A centrifuge rotor is lowered onto its drive head at any angle and turned by hand until this part catches the head's drive pins, after which it passes 5 N·m both ways to the rotor's yoke. Heights are from the yoke's underside: above it the yoke has a 30 mm bore 9 mm deep, below it the hub has a 28 mm bore 4 mm deep that should be centred on the yoke, and the head's flat top comes up to -4.4 mm. Three 4 mm pins, evenly spaced on a 19.5 mm circle, reach up to +3.6 mm, and a 7.9 mm release rod slides through the middle; 2,000 are needed a year.

Three pins at an unknown angle call for three long pockets rather than three holes. Each runs 87° along the pin circle and is 4.5 mm wide. Its floor winds from 3 to 6.5 mm deep, so turning the rotor lets it sink, and ends in a round seat 8.5 mm deep.

The pin tip stands 1.1 mm inside that last step, which holds it against reverse torque. If one pin took all 5 N·m, it would press with 513 N on 4 x 1.1 mm, or 117 MPa, which stainless 303 bears. About a quarter of all angles still put the pins on the bridges between pockets, and the user turns on.

The body is turned and knurled, then the pockets are milled. A 30.04 mm seat presses into the yoke and a 28.03 mm pilot lightly into the hub, so one part centres both. The wider seat is trapped above the hub. A plain seat can't be trusted with the 5 N·m: with an H7 bore and an h6 seat the squeeze can be as little as 0.006 mm, which turned surfaces can lose as their peaks flatten, leaving friction almost nothing. So the lowest 5 mm of the seat has a straight knurl 0.2 mm deep, rolled so that its crests stand 0.1 mm proud and bite into the yoke; the plain 3 mm above it goes in first and still centres the part. At the seat's 15 mm radius 5 N·m is 333 N, which 189 teeth, each biting 0.1 mm deep over 5 mm, share at under 4 MPa. The knurl may spread the yoke, which has only 2.5 mm of wall on either side of the bore, and the hub's slot clears it by 0.1 mm a side; a first press must show that the hub still goes on. The 8.5 mm bore clears the rod by 0.3 mm a side.

The part in CadQuery (millimetres):

```python
"""Driver. Z = 0 is its lower face, 4 mm below the yoke's underside."""

import math

import cadquery as cq

EDGE, LEAD_IN = 0.4, 0.5
PRESS = 0.04
SNUG = 0.03
HEAD_D = 28
DRIVER_D = 30
DRIVER_SEAT = 9
DRIVER_H, DRIVER_BORE = 13, 8.5
KNURL_L, KNURL_DEPTH, KNURL_PITCH = 5, 0.2, 0.5  # straight knurl on the press seat, behind a plain lead
POCKETS, POCKET_R, POCKET_W, POCKET_ARC = 3, 9.75, 4.5, 87
POCKET_SHALLOW, POCKET_DEEP, POCKET_SEAT = 3, 6.5, 8.5  # depths of the ramp's ends and of the pin's seat


def polar(radius, angle):
    a = math.radians(angle)
    return radius * math.cos(a), radius * math.sin(a)


def slot_arc(arc, width):
    """A round-ended slot along the pocket's circle, from the X axis through the arc's angle."""
    inner, outer = POCKET_R - width / 2, POCKET_R + width / 2
    x, y = polar(POCKET_R, arc)
    dx, dy = polar(width / 2, arc + 90)
    return (
        cq.Workplane("XY")
        .moveTo(outer, 0)
        .threePointArc(polar(outer, arc / 2), polar(outer, arc))
        .threePointArc((x + dx, y + dy), polar(inner, arc))
        .threePointArc(polar(inner, arc / 2), (inner, 0))
        .threePointArc((POCKET_R, -width / 2), (outer, 0))
        .close()
    )


def drive_pocket():
    """A curved pocket whose floor winds down to the seat of a drive pin."""
    twist = POCKET_ARC * POCKET_DEEP / (POCKET_DEEP - POCKET_SHALLOW)
    ramp = slot_arc(twist, POCKET_W + 0.1).twistExtrude(POCKET_DEEP, -twist)
    pin = cq.Workplane("XY").moveTo(POCKET_R, 0).circle(POCKET_W / 2).extrude(POCKET_SEAT)
    return slot_arc(POCKET_ARC, POCKET_W).extrude(POCKET_SEAT).intersect(ramp).union(pin)


def knurl():
    """The knurled part of the press seat: crests rise above the plain lead as far as roots sink below it."""
    seat = (DRIVER_D + PRESS) / 2
    teeth = round(2 * math.pi * seat / KNURL_PITCH)
    points = [polar(seat + (-1) ** k * KNURL_DEPTH / 2, 180 * k / teeth) for k in range(2 * teeth)]
    foot = DRIVER_H - DRIVER_SEAT + LEAD_IN
    return cq.Workplane("XY", origin=(0, 0, foot)).polyline(points).close().extrude(KNURL_L)


driver = (
    cq.Workplane("XY")
    .circle((HEAD_D + SNUG) / 2)
    .extrude(DRIVER_H)
    .faces(">Z")
    .workplane()
    .circle((DRIVER_D + PRESS) / 2)
    .extrude(-(DRIVER_SEAT - LEAD_IN - KNURL_L))  # plain lead of the press seat
    .union(knurl())  # the rest of the seat, trapped above the hub
    .faces(">Z")
    .workplane()
    .hole(DRIVER_BORE)
    .faces("<Z")
    .edges()
    .chamfer(LEAD_IN)
    .faces(">Z")
    .edges(cq.selectors.RadiusNthSelector(-1))
    .chamfer(LEAD_IN)
)

pocket = drive_pocket()
for k in range(POCKETS):
    driver = driver.cut(pocket.rotate((0, 0, 0), (0, 0, 1), 360 * k / POCKETS))

# the pockets' mouths, not the rims about the Z axis
driver = driver.faces("<Z").edges().filter(lambda e: e.Center().Length > 1).chamfer(EDGE)

result = driver
```
